- A steering arm on a mobile wrapping robot is pulled round by a tension spring. This pin carries the spring's end loop.
- Datum: the underside of the arm, a steel plate 8 mm thick and 40 mm wide, with a 10.3 mm hole for the pin.
- Spring loop: 5 mm wire, 26 mm inside, lying level with its wire centred 27 mm above the datum.
- Pull: 0.42 to 0.9 kN, level. The arm swings through 105 degrees, so the pin turns inside the loop under load.
- Free height: 62 mm above the datum.
- The loop goes on by hand while the spring is slack, and must not climb off once it pulls.
- Quantity: 300 a year. Dry, dusty halls.

The loop turns on the pin, so it needs a round, smooth groove, and turning gives that from 20 mm bar. The steel is S235, because the pin is welded to the arm.

A 10 mm spigot fills the plate's hole and centres the pin. Above it an 18 mm shoulder stands on the plate. The pull acts 19 mm above the plate, so the 18 mm body sees 900 x 19 / 573 = 30 MPa at its foot. A thinner body would bring the wire no closer to the plate and only raise that stress.

The groove is 14 mm across and 5.5 mm wide, half a millimetre more than the wire. The head over it is 18 mm: the 26 mm loop passes over it by hand, and the 2 mm lip keeps the wire in the groove once the spring pulls.

The model, in CadQuery:

```python
"""Spring pin."""

import cadquery as cq

CAM_Z = 160
CAM_T = 8
SPRING_Z = 187
SPRING_PIN_D = 14


def turned(points):
    """Revolves (diameter, z) corners about z."""
    return cq.Workplane("XZ").polyline([(d / 2, z) for d, z in points]).close().revolve(360, (0, 0), (0, 1))


low, top = (SPRING_Z - CAM_Z + s * 2.75 for s in (-1, 1))
part = turned([(0, 0), (9, 0), (10, 0.5), (10, CAM_T), (18, CAM_T), (18, low), (SPRING_PIN_D, low), (SPRING_PIN_D, top), (18, top), (18, top + 2.5),
               (17, top + 3), (0, top + 3)])

result = part
```
